A robot backs onto its dock to charge. This part holds its three copper contact strips apart and takes the push of the dock. Measure from the middle of its back.

- Strips: 78 × 13 × 12 mm, the corners of the 78 × 13 face rounded to 2.7 mm, lying level, one at the middle and one 19 mm above and below. Their faces must stand 20.5 mm from the back, clear of the holder.
- Each strip has M4 threads in its back at 22 mm left and right, and one at 9 mm left for a ring lug. The lug's barrel, 10 mm long, is bent to the rear 9 mm to the right of this thread. The lug must be clamped on copper alone.
- Behind: a bracket with M5 threads at 48.5 mm to each side and 21.5 mm up and down, open in the middle for the leads and the strips' screw heads: 40 mm to each side, 27 mm down and 30 mm up.
- 54.6 V, 4 A; sprung contacts press 20 N on each strip.
- The chassis floor is 42 mm above the middle.
- 80 are needed a year, for dry rooms.

The holder must insulate, keep its size and take the screws' pull without cracking. Black acetal does this and mills cleanly, so 80 a year need no mould.

It is a 114 × 60 × 20 mm block. Three pockets, 0.1 mm larger than the strips on each side, leave 5.8 mm of plastic between neighbours. Their floor is 8.5 mm from the back, so the 12 mm strips stand 0.5 mm proud and the dock touches copper first. The 20 N pushes the strip onto that floor, not onto its screws.

Plastic creeps under a screw, which would loosen an electrical joint. Behind each lug thread I therefore cut a 20 × 11 mm window right through to the strip: the lug lies on bare copper and its barrel has room to turn back. The two holding screws of each strip do clamp the plastic, but they carry no current.

The M5 heads are sunk 6 mm from the front, out of the dock's way.

The model, in FreeCAD:

```python
"""Charging block."""

import FreeCAD as App
import Part
from FreeCAD import Vector

UP = Vector(0, 0, 1)
DOWN = Vector(0, 0, -1)
SIDES = (1, -1)
CLEARANCE = {3: 3.4, 4: 4.5, 5: 5.5, 6: 6.6}
COUNTERBORE = {3: 6.5, 4: 8, 5: 10, 6: 11}


def corners(x, y, z):
    return [Vector(i * x, j * y, z) for i in SIDES for j in SIDES]


BLOCK_W = 114
BLOCK_H = 60
BLOCK_T = 20
STRIP_L, STRIP_W, STRIP_T, STRIP_PITCH = 78, 13, 12, 19
BLOCK_SCREWS = corners(48.5, 21.5, BLOCK_T - 6)
STRIP_BACK = BLOCK_T - STRIP_T + 0.5
STRIP_SCREWS = [Vector(x, k * STRIP_PITCH, 0) for x in (-22, 22) for k in (-1, 0, 1)]
LUG_L = 9
TERMINALS = [Vector(-LUG_L, k * STRIP_PITCH, STRIP_BACK) for k in (-1, 0, 1)]


def prism(x0, x1, y0, y1, start, end, radius):
    """A box with rounded upright edges."""
    box = Part.makeBox(x1 - x0, y1 - y0, end - start, Vector(x0, y0, start))
    upright = [e for e in box.Edges if e.BoundBox.XLength < 0.01 and e.BoundBox.YLength < 0.01]
    return box.makeFillet(radius, upright)


def rods(spots, way, d, length):
    """Cylinders that run from each spot against way."""
    return [Part.makeCylinder(d / 2, length, spot, way * -1) for spot in spots]


def cleared(spots, way, m, depth, sunk=0):
    """Clearance holes under screw heads that bear at the spots, sunk so far below the face."""
    cutters = rods(spots, way, CLEARANCE[m], depth)
    if sunk:
        cutters += rods([spot + way * sunk for spot in spots], way, COUNTERBORE[m], sunk)
    return cutters


block = prism(-BLOCK_W / 2, BLOCK_W / 2, -BLOCK_H / 2, BLOCK_H / 2, 0, BLOCK_T, radius=6)
cutters = []
for k in (-1, 0, 1):
    cutters.append(prism(-STRIP_L / 2 - 0.1, STRIP_L / 2 + 0.1,
                         k * STRIP_PITCH - STRIP_W / 2 - 0.1, k * STRIP_PITCH + STRIP_W / 2 + 0.1,
                         STRIP_BACK, BLOCK_T, radius=2.7))
for x, y, _ in TERMINALS:  # each lead is screwed straight onto its strip, with no plastic in the clamp
    cutters.append(prism(x - 6, x + LUG_L + 5, y - 5.5, y + 5.5, 0, STRIP_BACK, radius=4.2))
cutters += cleared(BLOCK_SCREWS, UP, 5, BLOCK_T, sunk=6)
cutters += cleared(STRIP_SCREWS, DOWN, 4, BLOCK_T)
for cutter in cutters:
    block = block.cut(cutter)

result = block.removeSplitter()
Part.show(result)
```
